Needed: the axle of a lift chain's upper idler. It does not turn, but it must be drawn up to tension the chain.

From the middle of the idler, along the axle: the idler's bearing has a bore of 35 and is 49.6 wide. On each side follows a guide lug from 25 to 37 mm, with an upright slot 35.4 wide. The beam above sends down two M16 screws, 56 mm to either side. They are turned from above, and their ends are free below the axle. They carry everything; the lugs only guide. The axle moves up by as much as 45 mm.

The two chain runs together pull down with 15.1 kN. Dry indoor air; 60 pieces a year.

If the screws thread into the axle itself, turning them raises it, and no yoke or nut is needed below. So this is a plain round pin with two M16 threads across it, 112 mm apart.

The bearing sets the diameter at 35. The pin is ground to 34.96, so it slides into the bearing and moves freely in the 35.4 mm slots.

Each screw carries 7.6 kN. With the load spread over the bearing's width, the middle of the pin sees 7.6 kN x (56 - 12.4) mm = 330 N m, or 78 MPa. C45 bright bar bears this easily and takes a good thread. The cross holes lie at the supports, where there is almost no bending, so they do not weaken it. Each thread is as long as the pin is thick.

A length of 140 leaves 6 mm of steel outside each hole. The ends are faced and get a 0.5 mm chamfer for threading through lugs and bearing.

The part in CadQuery (millimetres):

```python
"""Idler pin. Hangs on two screws, which tension its chain and set the share of the load that it takes"""

import cadquery as cq

SHAFT_PLAY = 0.04
LIFT_PIN = 35
LIFT_PIN_LONG = 140
TAKE_UP_SCREWS = (-56, 56)

pin = (
    cq.Workplane("XY")
    .circle((LIFT_PIN - SHAFT_PLAY) / 2)
    .extrude(LIFT_PIN_LONG / 2, both=True)
    .faces("|Z")
    .edges()
    .chamfer(0.5)
)

# Holes that go through; one of a thread's diameter is tapped.
holes = (
    cq.Workplane("XZ")
    .pushPoints([(0, z) for z in TAKE_UP_SCREWS])
    .circle(16 / 2)
    .extrude(LIFT_PIN / 2, both=True)
)

result = pin.cut(holes)
```
